- Closes the bottom of a steel granule hopper's funnel and carries a plastic outlet below it.
- Datum: the funnel's axis, at its lower end.
- Funnel: 50 mm square outside at the mouth, in 1.2 mm steel. Going up, its sides spread by 72.5 mm left and right and 38.5 mm front and rear over 59.5 mm of height.
- Outlet: flat top with a 47 mm square opening, its corners rounded to 6 mm, held by four M3 screws at 29.5 mm each way from the axis. Their nuts are 5.5 mm across flats and go on from above.
- Granules are 2 to 5 mm, with some dust. None may lodge or leak at the joint.
- Load: up to 2.5 kg of granules, and 50 N if someone tugs the hose.
- 300 a year.

This is a joint between thin welded sheet and a screwed plastic part. It needs a weldable face above and a flat one below. A square ring of 3 mm DC01 steel does both. It is laser-cut, welded to the funnel and powder-coated with it. The funnel's own 1.2 mm sheet would pull out of flat in welding and let dust through.

The opening is 47 mm square, as wide as the outlet's. The funnel's sloping walls end about 48 mm apart inside, so the ring's ledge is under 0.8 mm wide and no 2 mm granule can rest on it. The outlet's corners of 6 mm leave ledges of about 2 mm under the ring's, where a few small granules can lodge. That misses the need that none may lodge, and the ring alone can't cure it. The outlet's designer is therefore asked to cut the corners of its opening from 6 mm to 1 mm at its top face, like the ring's, before the parts are made, so that the two openings match and leave no ledge. Until that is done, the need isn't met. Rounding the ring to 6 mm instead would only move the ledges up to the funnel.

The ring is 68 mm square, which leaves 2.8 mm of steel outside the 3.4 mm screw holes. The funnel spreads as it rises, so the nuts sit close: at the top of a 2.4 mm high nut the funnel's corner is 3.35 mm from the screw's axis, and the nut's own corners reach 3.18 mm. Each nut therefore clears it by about 0.2 mm whichever way round it is slid in, and must be held with a spanner while its screw is tightened.

CAD program (build123d, mm):

```python
"""Hopper flange. Zero is on the funnel's axis in the ring's underside; the funnel's lower end stands on the top face, z = 3."""

from build123d import *

CUT = Mode.SUBTRACT
CLEAR = {3: 3.4, 4: 4.5, 5: 5.5}
MOUTH = 25
FLANGE_W = 68
FLANGE_T = 3
FLANGE_SCREWS = [(x, y) for x in (-29.5, 29.5) for y in (-29.5, 29.5)]


def circles(points, d, mode=CUT):
    with Locations(*points):
        Circle(d / 2, mode=mode)


with BuildPart() as part:
    with BuildSketch():
        RectangleRounded(FLANGE_W, FLANGE_W, 2)
        RectangleRounded(2 * MOUTH - 3, 2 * MOUTH - 3, 1, mode=CUT)
        circles(FLANGE_SCREWS, CLEAR[3])
    extrude(amount=FLANGE_T)

result = part.part
```
